Eight battery cells stand in a row between two aluminium end plates, held by a steel band. Plates and band are earthed, while the cells' cans can be at up to 634 V. Design the insulation round the row's four upright sides.

- The row is 414 mm long, 160 mm wide and 115 mm high, with corners rounded to 3 mm. It stands on insulating film.
- The end plates press on the row's ends with 4.1 kN, from 15 to 101 mm above the cells' underside.
- The band passes 2 mm outside the long sides.
- A plastic tray must rest on the cells' shoulders, at 115 mm, and on nothing else.
- Insulate for 1,000 V. Paths along surfaces from a can to earthed metal must be at least 14 mm long.
- The material must not carry a flame.
- Yearly need: 44,000.

One strip of flame retardant polycarbonate film, 0.5 mm thick, goes right round the row. Four separate sheets would leave a seam at every corner, where the end plates and the band come close. The strip has a single seam, and its bends have the cells' own 3 mm radius.

The ends of the strip overlap by 25 mm, so a path through the lap is longer than the 14 mm required. I put the lap on the long side of an end cell. Under an end plate, its step would press unevenly on the cell. Two layers with 0.1 mm of adhesive are 1.1 mm thick and stay 0.9 mm clear of the band.

The strip is 114.5 mm high, so the tray rests on the cells and not on the film's edge. From a can over that edge to a square-edged end plate is 114.5 − 101 + 0.5 = 14 mm. That is the bare minimum and leaves nothing for tolerances: a strip cut 0.3 mm low has only 13.7 mm. So I ask the end plates' designer for a 1.5 mm bevel at 45° along their upper edges on the cells' side. A gap narrower than 1 mm counts as bridged, and the bevel opens that far from the film at 100.9 mm. With it, the path is 114.5 − 100.9 + 0.5 + 1 = 15.1 mm, and a strip cut 0.3 mm low still has 14.8 mm.

The film is cut on a steel-rule die and folded hot round a form.

The part in CadQuery (millimetres):

```python
"""Row liner. One strip wraps the row's sides and corners, and laps over itself; it stands on the film under the cells."""

import cadquery as cq

CELL_T = 50
CELL_W = 160
CELL_H = 115
CELLS = 8
FILM_T = 0.5
CELL_GAP = 2
CELL_PITCH = CELL_T + CELL_GAP
ROW_HALF = (CELLS * CELL_PITCH - CELL_GAP) / 2
CELL_XS = [(k - (CELLS - 1) / 2) * CELL_PITCH for k in range(CELLS)]
CELL_R = 3
LINER_H = CELL_H - 0.5
LINER_LAP = 25
LINER_GLUE = 0.1

# Inner and outer faces of the strip
x_in, y_in, r_in = ROW_HALF, CELL_W / 2, CELL_R
x_out, y_out, r_out = x_in + FILM_T, y_in + FILM_T, r_in + FILM_T

# The lap runs over the strip's start, with glue between
lap_in = y_out + LINER_GLUE
lap_out = lap_in + FILM_T
start = CELL_XS[-1]
end = start - LINER_LAP

liner = (
    cq.Workplane("XY")
    # Outer face, from the start round to the end of the lap
    .moveTo(start, y_out)
    .lineTo(-x_out + r_out, y_out)
    .tangentArcPoint((-r_out, -r_out))
    .lineTo(-x_out, -y_out + r_out)
    .tangentArcPoint((r_out, -r_out))
    .lineTo(x_out - r_out, -y_out)
    .tangentArcPoint((r_out, r_out))
    .lineTo(x_out, lap_out - r_out)
    .tangentArcPoint((-r_out, r_out))
    .lineTo(end, lap_out)
    # Inner face, back to the start
    .lineTo(end, lap_in)
    .lineTo(x_in - r_in, lap_in)
    .tangentArcPoint((r_in, -r_in))
    .lineTo(x_in, -y_in + r_in)
    .tangentArcPoint((-r_in, -r_in))
    .lineTo(-x_in + r_in, -y_in)
    .tangentArcPoint((-r_in, r_in))
    .lineTo(-x_in, y_in - r_in)
    .tangentArcPoint((r_in, r_in))
    .lineTo(start, y_in)
    .close()
    .extrude(LINER_H)
)

result = liner
```
